- Holds the inner ring of a crossed-roller bearing on the fixed housing of an arm joint.
- Datum: the joint axis and the bearing's exposed face.
- Bearing inner ring: 50 mm bore, 57.6 mm outside. The outer ring beyond it turns and must not be touched.
- Housing: its end lies 0.2 mm behind the bearing's face, spans 38 to 50 mm diameter, and has eight M3 threads on a 44 mm circle. Sixteen 3 mm holes lie between them on the same circle.
- A reducer cup 35.3 mm across turns through the middle.
- A turning face, from 52 mm diameter outward, stands 2 mm in front of the bearing.
- A side load on the arm tilts the bearing by up to 26 N m. Grease all round.
- Quantity: 200 a year.

This is a flat washer with holes, so I cut it by laser from 1.5 mm 7075 and tumble the edges. No face needs turning.

The 54 mm outside overlaps the bearing's inner ring by 2 mm all round and ends 1.8 mm short of the turning outer ring. At 1.5 mm thick it leaves 0.5 mm to the turning face in front while it is flat. The tightened screws dish it and lift its rim by 0.2 x 2 / 6 = 0.07 mm, so 0.43 mm stays free. The 38 mm bore matches the housing and clears the cup by more than 1 mm a side.

Eight 3.4 mm holes take the M3 screws. They pull the ring toward a housing that lies 0.2 mm back, so the force goes into the bearing at first. About 60 N a screw dishes the ring until the edge of its bore rests on the housing. The screws lie midway between that edge and the bearing's bore, so from then on housing and bearing take half each. Tightened to 0.6 N m, a screw pulls with about 1000 N and puts 500 N on the bearing. The tilting load of 26 N m asks for 4 x 26000 / (8 x 50) = 260 N at the worst screw, so the ring holds. The screws sit only 3 mm inside the bearing's bore, which keeps the bending short. Sixteen 3 mm holes repeat the housing's and save weight, with 2.5 mm of metal left between neighbours.

The part in build123d (millimetres):

```python
"""Inner clamp ring."""

import math
from build123d import *

CLEAR = {2.2: 2.5, 2.5: 2.9, 2.9: 3.3, 3: 3.4, 4: 4.5, 5: 5.5}  # clearance holes
BEARING_D = 50
INNER_CLAMP_T = 1.5
CUP_ROOM = 38
SPLINE_PCD = 44
SPLINE_HOLES = 8
LIGHTENING_D = 3
CUT = Mode.SUBTRACT


def sin(a):
    return math.sin(math.radians(a))


def cos(a):
    return math.cos(math.radians(a))


def ring_of(pcd, count=6, start=0):
    return [(pcd / 2 * cos(start + 360 * k / count), pcd / 2 * sin(start + 360 * k / count)) for k in range(count)]


SPLINE_SCREWS = ring_of(SPLINE_PCD, SPLINE_HOLES)
LIGHTENING_HOLES = [p for k, p in enumerate(ring_of(SPLINE_PCD, 3 * SPLINE_HOLES)) if k % 3]


def flat_ring(inner, outer, *holes):
    with BuildSketch() as ring:
        Circle(outer / 2)
        Circle(inner / 2, mode=CUT)
        for d, at in holes:
            with Locations(*at):
                Circle(d / 2, mode=CUT)
    return ring.sketch


with BuildPart() as ring:
    extrude(flat_ring(CUP_ROOM, BEARING_D + 4, (CLEAR[3], SPLINE_SCREWS), (LIGHTENING_D, LIGHTENING_HOLES)), INNER_CLAMP_T)

result = ring.part
```
